- Leads air smoothly from still surroundings into the eye of a blower wheel, and limits what leaks back past the wheel's edge.
- Datum: the outer face of the housing's flat side plate, on the wheel axis. The plate has a hole of 150 mm.
- The wheel's eye is 136 mm across. Its front ring lies 6.3 to 7.2 mm behind the datum, and the blades behind it begin at a radius of 69 mm. It turns at 2800 rpm.
- A finger guard, 180 mm across and open within 150 mm, is fixed to the front of this part.
- Room in front of the side plate: 210 mm diameter.
- Flow: 0.106 m³/s, at 10 to 35 °C. The air is coarsely filtered here, and passes an H14 filter later.
- Number needed: 800 a year.

Air that meets a sharp-edged hole breaks away from the edge and fills only part of the wheel. This ring therefore turns it in over a curve, of 10 mm radius on the side of the plate. The curve starts at 150 mm diameter, so it passes through the plate's hole.

The throat is 130 mm outside and ends 12 mm behind the plate's face. It thus reaches 5.7 mm into the wheel's eye with 3 mm of air all round. Air that leaks back has to turn through that narrow gap, and the wheel has room to run slightly out of true.

A flat flange of 180 mm gives a land 15 mm wide, to weld to the plate behind and to carry the guard in front.

The shape is round and shallow, so I spin it from 0.91 mm galvanised sheet as a cup and part off the floor.

The part in CadQuery (millimetres):

```python
"""Inlet ring."""

import cadquery as cq

SKIN = 0.91
INLET_R, INLET_BELL, INLET_FLANGE_R = 65, 10, 90

bell = (
    cq.Workplane("XZ")
    .moveTo(INLET_R, -INLET_BELL - 2)
    .lineTo(INLET_R, -INLET_BELL)
    .tangentArcPoint((INLET_R + INLET_BELL, 0), relative=False)
    .lineTo(INLET_FLANGE_R, 0)
    .lineTo(INLET_FLANGE_R, SKIN)
    .lineTo(INLET_R + INLET_BELL, SKIN)
    .tangentArcPoint((INLET_R - SKIN, -INLET_BELL), relative=False)
    .lineTo(INLET_R - SKIN, -INLET_BELL - 2)
    .close()
    .revolve(360, (0, 0, 0), (0, 1, 0))
)

result = bell
```
